One turn of this gear fires and feeds one ball. It runs on a 3 mm pin between bosses 10.9 mm apart; x is measured from the first boss, in mm.

- **Drive:** a 10-tooth acetal pinion, module 0.8, 20°, shift +0.3, at 22 centres, from x 6.5 to 11.2. Ratio 4.5:1.
- **Striker:** acetal, sliding on a line 15 from the axis. Its tab ends at x 2.9 and reaches 7.5 from that line toward the axis. Draw it 20 against 6.1 N, then let it go.
- **Gate:** its flat acetal paddle, x 3.9 to 6.1, lies 16 from the axis when shut and 5 when open. It bears 92° before the striker's nearest point, in the direction of turning. Keep it shut until the shot, open it once, and shut it before the next draw.

Speed is up to 29 rpm, clockwise seen from the first boss; a jam gives 260 mN m. Greased. The next pin's boss is 5.2 across. 50,000 a year.

Timing between shot and gate must never slip, so wheel, cam and lug are one moulding. All three partners are acetal; PA6 against them wears less than acetal on itself.

The wheel has 45 teeth of module 0.8, shifted −0.3, and is 4 mm wide. A round 4 mm lug at 12 mm radius catches the tab, draws it through about a third of a turn and slips off. Late in the draw its lever falls to 7.5 mm, so a jam then puts 260/7.5 = 35 N on it; 2.2 mm from its root that is about 12 MPa. Over the last 0.5 mm the lug rounds the tab's edge and the lever runs out to nothing, so only friction limits a jam there: at 0.1 it is 260/(0.1 × 14) = 186 N and about 65 MPa. Moist PA6 begins to yield near 45 MPa, and a round lug folds at 1.7 times that, 76: at 0.1 it holds, but can take a set. Grease can bring friction down to 0.05, which makes 371 N and 130 MPa; then only the give of lug and tab can keep the lug from folding. So stall greased samples with the striker blocked at several places in that last 0.5 mm. If a lug folds, it must become 5 mm thick, at 11.5 mm radius so that it still slips off at 14.

The cam's dwell, 16 mm from the axis, trails the lug by 145°, which holds the gate shut until the shot. Straight flanks then fall to a 4.6 mm base, clear of the open paddle. At 16 mm it also passes the next pin's boss.

Wheel and cam are hollowed from behind, leaving walls of about 2 mm that cool evenly. The bore is 3.15 mm in its middle and, with its draft, 3.26 at its ends. It runs the full length, which keeps the gear's tilt to about 1.4°.

The part in CadQuery (millimetres):

```python
"""Cocking gear. The wheel stands on z = 0, which is x 6.7 in the brief, and z runs the same way as x; below it lies the gate's cam, and on the cam's nose the lug that draws the striker."""

import math
import cadquery as cq

WALL = 2  # the wheel's web
DRAFT = 0.6  # degrees, on bosses and core pins
SLOPE = math.tan(math.radians(DRAFT))


def polar(centre, radius, angle):
    return centre[0] + radius * math.cos(math.radians(angle)), centre[1] + radius * math.sin(math.radians(angle))


PINION_TEETH = 10
WHEEL_TEETH = 45
COARSE = 0.8
SHIFT = 0.3
LUG_X, CAM_X, COCK_WHEEL_X, COCK_WHEEL_W = 7.5, 11, 14, 4  # three places along the pin, each 7.3 more than the brief's x, and the wheel's width
LUG_R, LUG_D, HUB_D = 12, 4, 6.4
CAM_BASE_R, CAM_NOSE_R, CAM_DWELL, CAM_WALL = 4.6, 4, 145, 1.8  # the dwell holds the gate shut until the shot is fired
MAIN_PIN_D = 3
RUNNING = 0.15


def taper(at, z0, z1, r0, r1):
    """An upright cone, r0 at z0 and r1 at z1."""
    (low, r_low), (high, r_high) = sorted([(z0, r0), (z1, r1)])
    return cq.Workplane(obj=cq.Solid.makeCone(r_low, r_high, high - low, cq.Vector(*at, low)))


def boss(at, root, tip, radius):
    """A drafted boss or core pin that has this radius at its tip."""
    return taper(at, root, tip, radius + abs(tip - root) * SLOPE, radius)


def teeth(module, count):
    """Involute teeth of 20 degrees, the first on +x; pinions are shifted out and wheels in."""
    shift = SHIFT if count == PINION_TEETH else -SHIFT
    pressure, pitch = math.radians(20), module * count / 2
    base, tip, root = pitch * math.cos(pressure), pitch + module * (1 + shift), pitch - module * (1.25 - shift)
    thick = module * (math.pi / 2 + 2 * shift * math.tan(pressure) - 0.1)

    def half_angle(radius):
        roll = math.acos(min(base / radius, 1))
        return math.degrees(thick / (2 * pitch) + math.tan(pressure) - pressure - math.tan(roll) + roll)

    start = max(base, root)
    radii = (start, (start + tip) / 2, tip)
    outline = cq.Workplane("XY").moveTo(*polar((0, 0), start, -half_angle(start)))
    for k in range(count):
        middle, step = 360 * k / count, 360 / count
        up = [polar((0, 0), r, middle - half_angle(r)) for r in radii]
        down = [polar((0, 0), r, middle + half_angle(r)) for r in radii]
        gap = [polar((0, 0), r, a) for r, a in ((root, middle + half_angle(root)), (root, middle + step - half_angle(root)), (start, middle + step - half_angle(root)))]
        outline = outline.threePointArc(up[1], up[2]).lineTo(*down[2]).threePointArc(down[1], down[0])
        for point in gap if base > root else gap[1:2]:
            outline = outline.lineTo(*point)
    return outline.close()


def long_bore(body, z0, z1, diameter):
    """A bore that two drafted core pins form; it has this diameter where they meet, in its middle."""
    middle = (z0 + z1) / 2
    for end in (z0, z1):
        body = body.cut(boss((0, 0), end, middle, diameter / 2))
    return body.cut(taper((0, 0), z0, z0 + 0.3, diameter / 2 + 0.3, diameter / 2))


def cam_outline():
    """A long dwell that begins at the lug, on +x, and two straight flanks down to the base circle."""
    flank = math.degrees(math.acos((CAM_BASE_R - CAM_NOSE_R) / LUG_R))
    nose, tail = (LUG_R, 0), polar((0, 0), LUG_R, -CAM_DWELL)
    dwell_r = LUG_R + CAM_NOSE_R
    return (
        cq.Workplane("XY")
        .moveTo(*polar((0, 0), dwell_r, -CAM_DWELL))
        .threePointArc(polar((0, 0), dwell_r, -CAM_DWELL / 2), (dwell_r, 0))
        .threePointArc(polar(nose, CAM_NOSE_R, flank / 2), polar(nose, CAM_NOSE_R, flank))
        .lineTo(*polar((0, 0), CAM_BASE_R, flank))
        .threePointArc(polar((0, 0), CAM_BASE_R, (360 - CAM_DWELL) / 2), polar((0, 0), CAM_BASE_R, -CAM_DWELL - flank))
        .lineTo(*polar(tail, CAM_NOSE_R, -CAM_DWELL - flank))
        .threePointArc(polar(tail, CAM_NOSE_R, -CAM_DWELL - flank / 2), polar(tail, CAM_NOSE_R, -CAM_DWELL))
        .close()
    )


def cam_pocket():
    return (
        cq.Sketch()
        .face(cam_outline().offset2D(-CAM_WALL).val())
        .circle(HUB_D / 2, mode="s")
        .clean()
        .vertices(cq.selectors.BoxSelector((-4, 1, -1), (3, 4, 1)))  # where the flanks meet the hub
        .fillet(0.8)
        .reset()
    )


cam, lug = CAM_X - COCK_WHEEL_X, LUG_X - COCK_WHEEL_X
gear = cam_outline().extrude(cam).faces("<Z").edges().chamfer(0.3)
gear = gear.union(teeth(COARSE, WHEEL_TEETH).extrude(COCK_WHEEL_W))
gear = gear.cut(taper((0, 0), WALL, COCK_WHEEL_W, 14.4, 14.6))
gear = gear.cut(cq.Workplane("XY", origin=(0, 0, WALL)).placeSketch(cam_pocket()).extrude(-(WALL - cam - CAM_WALL)))  # the cam is cored from behind
gear = gear.union(boss((LUG_R, 0), cam, lug, LUG_D / 2))
gear = gear.union(boss((0, 0), cam, lug, HUB_D / 2))
gear = gear.union(cq.Workplane("XY", origin=(0, 0, WALL)).circle(HUB_D / 2).extrude(COCK_WHEEL_W - WALL))
gear = long_bore(gear, lug, COCK_WHEEL_W, MAIN_PIN_D + RUNNING)

result = gear
```
